We need a cover round the holding brake at the back of a servo motor. It keeps dust in and fingers out; the brake and the encoder behind it are carried by other parts.

From the cover's front end, which meets a 56.6 mm shoulder: a 50.44 mm spigot reaches in 5 mm. The brake inside is 45 mm across. A round aluminium plate of 50.44 mm fills the space from 29.5 to 39 mm and is flush with the cover's rear. That plate has a groove round it, centred at 33 mm, with its floor at 24.3 mm radius; M3 × 4 set screws at 102 and 282 degrees must reach it.

Two brake leads come out radially at 62 degrees, 21.2 mm from the front. Their plug, 12 × 6.5 mm, is already on. They carry a rubber grommet for a 3 mm wall, 5.5 mm wide between its lips, round at the rear and reaching forward to the shoulder. Make 500 a year.

The plug decides the shape. It can't pass a hole that the grommet would fill, so the cover has a slot open at its front end and slides over the grommet from behind. The slot is 5.5 mm wide, and its round end is centred on the leads at 21.2 mm.

The rest is a plain sleeve of 6061-T6, 39 mm long, turned from tube because bar would mostly become chips. Its 50.5 mm bore fits the spigot in front and the plate behind with 0.03 mm a side, and clears the brake by 2.75 mm for the grommet's inner lip. Outside it is 56.6 mm, level with the shoulder.

That leaves a 3.05 mm wall, enough for six turns of M3 thread. The two tapped holes lie opposite each other at 33 mm. A 4 mm set screw then ends on the groove's floor at 24.3 mm radius, with its outer end flush.

CAD program (CadQuery, mm):

```python
"""Rear cover."""

from math import cos, radians, sin
import cadquery as cq

ADAPTER_L = 40.5
NECK_L = 6.5
TUBE_L = 109
HOUSING_L = 24
COVER_L = 39
X_SHIELD = ADAPTER_L
X_TUBE = X_SHIELD + NECK_L
X_HOUSING = X_TUBE + TUBE_L
X_COVER = X_HOUSING + HOUSING_L
X_REAR = X_COVER + COVER_L
LEAD_IN, EDGE = 0.5, 0.3
HOUSING_D = 56.6
COVER_BORE = 50.5
COVER_SPIGOT_L = 5
BRAKE_RECESS_L = 1
HOUSING_END = HOUSING_L + COVER_SPIGOT_L
BRAKE_FACE_Z = HOUSING_END - BRAKE_RECESS_L
LEAD_ANGLE = 62
BRAKE_GAP = 0.2
END_PLATE_T = 2.5
PRESSURE_PLATE_T = 2.5
DISC_T = 3.5
SPACER_L = DISC_T + PRESSURE_PLATE_T + BRAKE_GAP
COIL_LEAD_Z = 8.5
X_BRAKE = X_HOUSING + BRAKE_FACE_Z
X_DISC = X_BRAKE + END_PLATE_T
X_BODY = X_DISC + SPACER_L
X_BRAKE_LEADS = X_BODY + COIL_LEAD_Z
X_COVER_SCREW = X_REAR - 6
COVER_SCREW_ANGLES = (102, 282)
GROMMET_W = 5.5


def polar(radius, angle):
    return radius * cos(radians(angle)), radius * sin(radians(angle))


def radial(radius, angle, z):
    """A plane on a round piece's side: its z points outward and its x along the piece."""
    return cq.Plane(origin=(*polar(radius, angle), z), xDir=(0, 0, 1), normal=(*polar(1, angle), 0))


def lead_slot(width):
    """The rear cover's slot, seen from outside; the brake's leads stand in its round end."""
    return cq.Workplane(radial(0, LEAD_ANGLE, 0)).slot2D(2 * (X_BRAKE_LEADS - X_COVER) + width, width)


cover = (
    cq.Workplane("XY")
    .circle(HOUSING_D / 2)
    .circle(COVER_BORE / 2)
    .extrude(COVER_L)
    .faces("<Z")
    .edges(cq.selectors.RadiusNthSelector(0))
    .chamfer(LEAD_IN)
    .faces("<Z")
    .edges(cq.selectors.RadiusNthSelector(-1))
    .chamfer(EDGE)
    .faces(">Z")
    .edges()
    .chamfer(EDGE)
)

for angle in COVER_SCREW_ANGLES:
    screw_plane = radial(HOUSING_D / 2, angle, X_COVER_SCREW - X_COVER)
    cover = cover.cut(cq.Workplane(screw_plane).circle(3 / 2).extrude(-(HOUSING_D - COVER_BORE)))

cover = cover.cut(lead_slot(GROMMET_W).extrude(HOUSING_D))

result = cover
```
